Two gear motors of 42 mm, 144 long and 0.82 kg each, hang side by side from this part in a sewer crawler's dry bay, which is 87 mm wide. Measured from the middle between them, their axes lie 22 to each side; each gearbox has a 25 mm pilot 2.5 high and four M3 threads, 7.5 deep, on a 34 mm circle, and delivers up to 7.5 N m. On the other side a clutch housing, 86 × 48, must line up with both shafts: it has M4 threads at ±38.5, ±19.5 and two 4 mm dowels at 0, ±19.5, and a clutch coil with a flat 38 mm flange lies against this part round each shaft. We need 200 a year.

The part has to hold two shafts in line with two clutches, so the holes that locate matter most. I mill it from 6061-T6, 86 × 48 × 6 mm, with both 25 mm pilot bores and both dowel features in one set-up.

One dowel gets a round hole. The other gets a slot 1.5 mm longer than the dowel, along the line between them, so scatter in their distance can't jam the joint.

The coils lie flat on the rear face, right over the motor screws, so those are countersunk M3. With 6 mm of plate, an M3 × 12 has 6 mm of thread in the gearbox. At 7.5 N m each of the four takes 7.5 / (4 × 0.017) = 110 N.

The four M4 screws come from the motors' side. Their heads clear the 42 mm gearboxes by about 1 mm.

CAD program (build123d, mm):

```python
"""Motor plate. z points aft from the gearboxes' faces."""

from math import cos, radians, sin
from build123d import *

Y = Vector(0, 1, 0)
Z = Vector(0, 0, 1)
SIDES = (-1, 1)  # right, left
CUT = Mode.SUBTRACT
UP, DOWN = (Align.CENTER, Align.CENTER, Align.MIN), (Align.CENTER, Align.CENTER, Align.MAX)
CLEAR = {2: 2.4, 2.5: 2.9, 3: 3.4, 4: 4.5, 5: 5.5}
SUNK_HEAD = 2.24  # ISO 10642: head over thread
LEAD_IN = 0.4
DOWEL_SLOT = 1.5  # longer than its dowel is thick
MOTOR_X = 22
MOTOR_PCD = 34
MOTOR_BOSS = 25
UNIT_W = 86
UNIT_H = 48
PLATE_T = 6
UNIT_SCREW_X = 38.5
PLATE_SCREW_Z = 19.5


def at(point, normal=Z, along=None):
    """A place whose z points out of the face."""
    return Plane(origin=point, z_dir=normal, x_dir=along).location


def polar(r, angle):
    return r * cos(radians(angle)), r * sin(radians(angle))


def ring(pcd, count, z=0, start=0):
    return [Pos(*polar(pcd / 2, start + 360 * k / count), z) for k in range(count)]


def corners(x, y):
    return [(s * x, t * y) for s in SIDES for t in SIDES]


MOTOR_SCREWS = [Pos(s * MOTOR_X, 0) * p for s in SIDES for p in ring(MOTOR_PCD, 4, PLATE_T, 45)]


def drill(places, d, depth):
    with Locations(*places):
        Cylinder(d / 2, depth, align=DOWN, mode=CUT)


def lead_in(places, d, size=LEAD_IN):
    with Locations(*places):
        Cone(d / 2, d / 2 + size, size, align=DOWN, mode=CUT)


def countersink(places, m, through):
    drill(places, CLEAR[m], through)
    lead_in(places, CLEAR[m], (SUNK_HEAD * m - CLEAR[m]) / 2)


def seat(places, d, depth):
    drill(places, d, depth)
    lead_in(places, d)


def pocket(sketch, places, depth):
    for place in places:
        extrude(sketch.moved(place), amount=depth, dir=-Plane(place).z_dir, mode=CUT)


def dowel_holes(round_one, long_one, d, depth):
    """A reamed hole, and a short slot for the second dowel, which takes up the scatter in their distance. The slot runs along its place's own x, which is the plate's y here."""
    drill([round_one], d, depth)
    with BuildSketch() as slot:
        SlotOverall(d + DOWEL_SLOT, d)
    pocket(slot.sketch, [long_one], depth)


with BuildPart() as plate:
    Box(UNIT_W, UNIT_H, PLATE_T, align=UP)
    seat([at((s * MOTOR_X, 0, 0), -Z) for s in SIDES], MOTOR_BOSS, PLATE_T)
    countersink(MOTOR_SCREWS, 3, PLATE_T)
    drill([Pos(x, y, PLATE_T) for x, y in corners(UNIT_SCREW_X, PLATE_SCREW_Z)], CLEAR[4], PLATE_T)
    dowel_holes(*[at((0, s * PLATE_SCREW_Z, PLATE_T), Z, Y) for s in SIDES], 4, PLATE_T)

result = plate.part
```
